A coloured LED strip, 10 mm wide and 3 mm high, runs along the top ledge of a robot's side panel and needs a cover that spreads its light upward and forward, so that people see it from standing height and from down the corridor. With zero on the ledge at the strip's centre line, the panel's front face is 19.5 mm ahead, under an edge rounded to 7 mm, and an upright wall stands 26.5 mm behind. The ledge falls 3° toward the front, and the front face is upright; a safety scanner's level beam sweeps 13.5 mm above zero and mustn't be touched. The cover is held by tape, 12 mm wide and 1 mm thick, behind the strip. The ledge is 690 mm long, and the strip's plug needs 8 mm at one end. Shoes and cleaning cloths hit it daily; 400 a year.

The section is the same all along, so I extrude it in opal polycarbonate, which takes knocks, and saw it to 666 mm. That leaves 12 mm at each end of the ledge, enough for the strip's 8 mm plug at either one.

The profile is 45 mm wide with a 1.5 mm wall. Its top is 6 mm above the ledge and slopes with it. The back edge, rounded to 2 mm, is the highest, about 7.1 mm above zero, which leaves 6.4 mm under the beam. The inside clears the strip by 1.5 mm.

At the front a nose turns down to 11 mm below the ledge. It is square to the sloping ledge, so it leans toward the upright panel: the gap is about 1.1 mm just below the panel's rounding and 0.9 mm at the tip. It covers the rounded edge, so light also leaves forward. The outer corner is rounded to 7.5 mm and the inner one to 6 mm, which keeps the wall even there.

At the back a foot 14 mm wide lies 1 mm above the ledge, which is the thickness of the tape. Its front edge is rounded to 0.5 mm, so the tape bears on 11.5 mm of its 12 mm.

The part in FreeCAD (millimetres):

```python
"""Side diffuser. The origin is on the ledge at the strip's centre line, at mid-length.
x points back to the upright wall, y up from the ledge and z along it."""

import FreeCAD as App
import Part
from FreeCAD import Vector

SIDE_SKIRT = dict(ends=(-335, 355), tongue=167, arch=75, upstand=280, screws=(-268, -85, 85, 268))
DIFFUSER_W = 45
DIFFUSER_H = 6
DIFFUSER_NOSE = 11
DIFFUSER_WALL = 1.5
DIFFUSER_SHORT = 12
TAPE = (12, 1)


def polygon(corners, radii):
    """A face with square corners, each rounded to its own radius."""
    points = [Vector(x, y, 0) for x, y in corners]
    arcs = []
    for i, (p, r) in enumerate(zip(points, radii)):
        back = (points[i - 1] - p).normalize()
        ahead = (points[(i + 1) % len(points)] - p).normalize()
        middle = p + (back + ahead) * (r * (1 - 0.5 ** 0.5))
        arcs.append((p + back * r, middle, p + ahead * r))
    edges = []
    for i, (start, middle, end) in enumerate(arcs):
        edges.append(Part.LineSegment(arcs[i - 1][2], start).toShape())
        edges.append(Part.Arc(start, middle, end).toShape())
    return Part.Face(Part.Wire(edges))


def light_length(of):
    return of["ends"][1] - of["ends"][0] - 2 * DIFFUSER_SHORT


def diffuser_section():
    w, h, t = DIFFUSER_W / 2, DIFFUSER_H, DIFFUSER_WALL
    toe, sole = w - 2 - TAPE[0], TAPE[1]
    outside = [(toe, sole), (w, sole), (w, h), (-w, h), (-w, -DIFFUSER_NOSE)]
    inside = [(t - w, -DIFFUSER_NOSE), (t - w, h - t), (w - t, h - t), (w - t, sole + t), (toe, sole + t)]
    return polygon(outside + inside, [0.5, 2, 2, 6 + t, 0.5, 0.5, 6, 0.5, 0.5, 0.5])


of = SIDE_SKIRT

length = light_length(of)
diffuser = diffuser_section().translated(Vector(0, 0, -length / 2)).extrude(Vector(0, 0, length))

result = diffuser
Part.show(result)
```
